A shift cable is pinched on the arm of a bicycle derailleur by an M5 bolt. This part goes between the bolt's head and the cable. It must press the cable evenly and must not turn with the bolt, which would fray the strands.

Distances are from the bolt's axis, toward the arm's tip:

- The cable is 1.2 mm thick and crosses 4 mm away, in a groove 0.5 mm deep.
- From 7 mm outward the arm's face is 1.2 mm lower. There the arm ends at 7.8 mm, and its rounded corner, on the side toward which tightening turns the washer, is 8.3 mm from the axis at its farthest.
- The bolt's head is 10 mm across. It is tightened to 5 N·m, about 5 kN.
- The cable pulls with up to 150 N and must not slip.
- It is undone and tightened again at each cable change, outdoors, in rain and grit.
- 20,000 a year, cheap to make.

Under the bolt the washer rests on the cable at one side and on its own far rim at the other. The rim is 5.2 mm from the axis and the cable 4 mm, so the cable takes 5 × 5.2 / 9.2 = 2.8 kN. With friction of 0.15 on two sides that holds about 850 N, against a pull of 150 N.

It is stamped from 1.5 mm steel, 10.4 mm across with a 5.3 mm hole. The narrowest web is 2.5 mm, wide enough to punch cleanly. Case hardening keeps the strands from digging in at each tightening, and nickel protects it from rain.

A tab 5 mm wide is bent down over the arm's tip. It stops the washer from turning as the bolt is undone, against the arm's other corner, 8.8 mm from the axis. It can't do so when the bolt is tightened: its inside face is 8.2 mm from the axis, the hole's play of 0.15 mm on the bolt lets it out to 8.35 mm, and the washer's tilt on the cable adds 0.1 mm, so it slips past the corner at 8.3 mm. The inside radius of 1.2 mm fits the lowered edge of the arm. The tab reaches 3.7 mm below the washer's underside, so it still hooks over the tip when the cable lifts that side.

A second tab, the catch, stops the washer when the bolt is tightened. It hangs from an ear beside the arm, on the side away from the cable's pull. The arm's flank is about 4.4 mm from the axis there and the catch's edge 5.3 mm, which leaves 0.9 mm for the forging's tolerance. The catch's far corner is 5.7 mm toward the arm's root, so a turn of 10° brings it in by 1.1 mm, enough to close that gap and the hole's play. The bolt's drag turns the washer that far before the cable is pressed. The catch is bent square to the flank and meets it with its edge, as a bend along the flank would ride up on the edge of the arm's face.

CAD program (CadQuery, mm):

```python
"""Cable washer."""

import cadquery as cq

ARM_R = 8.2  # from the bolt's axis to the tab's inside face
SHEET, BEND_R = 1.5, 1.2  # the cut edges are drawn square, and are rounded by the die and the tumbling
BEND_OUT = SHEET + BEND_R
WASHER_D, WASHER_HOLE = 10.4, 5.3
TAB_W, TAB_L, TAB_AT = 5, 2.5, ARM_R - BEND_R  # lies over the arm's tip
CATCH_W, CATCH_AT, CATCH_EDGE = 3, 3, 5.3  # width, start of the bend toward the arm's root, and from the bolt's axis to the edge that meets the flank
EAR_L = CATCH_EDGE + CATCH_W  # carries the catch past the flank

def bent_tab(at, width):
    """A tab along x, bent down from that distance on."""
    return (
        cq.Workplane("XZ")
        .lineTo(at, 0)
        .tangentArcPoint((BEND_R, -BEND_R))
        .line(0, -TAB_L)
        .line(SHEET, 0)
        .line(0, TAB_L)
        .tangentArcPoint((-BEND_OUT, BEND_OUT))
        .lineTo(0, SHEET)
        .close()
        .extrude(width / 2, both=True)
        .edges("|X")
        .edges("<Z")
        .fillet(1)
    )


tab = bent_tab(TAB_AT, TAB_W)
catch = bent_tab(CATCH_AT, CATCH_W).rotate((0, 0, 0), (0, 0, 1), 180).translate((0, CATCH_W / 2 - EAR_L, 0))

ear = (
    cq.Workplane("XY")
    .center(0, -EAR_L / 2)
    .rect(TAB_W, EAR_L)
    .extrude(SHEET)
    .edges("|Z")
    .edges("<Y")
    .fillet(1)
)

washer = (
    cq.Workplane("XY")
    .circle(WASHER_D / 2)
    .extrude(SHEET)
    .union(tab)
    .union(ear)
    .union(catch)
    .cut(cq.Workplane("XY").circle(WASHER_HOLE / 2).extrude(SHEET))
)

result = washer
```
